One washer is wanted for three places in an antenna test range, four pieces per machine and twenty a year. In each place an M8 screw in the shaft's end holds it, and it keeps something from sliding off.

1. A gear with a 35 mm bore, whose keyway reaches 20.8 mm from the axis. The shaft ends 0.5 mm inside the gear's face. A turning table passes 8 mm above that face.
2. A 25 mm pivot pin that ends 0.6 mm outside a steel lug with a 25 mm hole. The lug's rounded end has a 32 mm radius.
3. A plastic roller, 30 mm outside and 20.25 mm bore, turning on a 20 mm axle that is 1 mm longer than the roller. A cable chain runs on top of the roller, and its side stays 7 mm short of the axle's end.

There is no steady axial load. Dry indoor air.

The gear decides both sizes. Its keyway reaches 20.8 mm from the axis, so a 46 mm disc, with a radius of 23 mm, still bears on solid metal outside it. The same disc stays within the pivot lug's 32 mm radius and covers the roller's bore with plenty to spare. There its rim stands 8 mm above the roller, but 7 mm to the side of the chain.

Only 8 mm is free above the gear. At 6 mm thick, with the screw head sunk flush, the washer leaves 2 mm under the turning table. A cap head would strike it. The M8 countersink is about 4.5 mm deep, so 1.5 mm of straight hole remains below the cone.

It is laser cut from C45 plate, countersunk and zinc plated. One pattern for all three places means that no wrong washer can be fitted.

The part in CadQuery (millimetres):

```python
"""End washer."""

import cadquery as cq

CLEAR = {3: 3.4, 4: 4.5, 5: 5.5, 6: 6.6, 8: 9, 10: 11, 12: 13.5, 16: 17.5}  # ISO 273 medium
SUNK_HEAD = 2.24  # ISO 10642: head over thread diameter
WASHER_D, WASHER_T = 46, 6

result = (
    cq.Workplane("XY")
    .circle(WASHER_D / 2)
    .extrude(WASHER_T)
    .faces(">Z")
    .workplane()
    .cskHole(CLEAR[8], SUNK_HEAD * 8, 90)
)
```
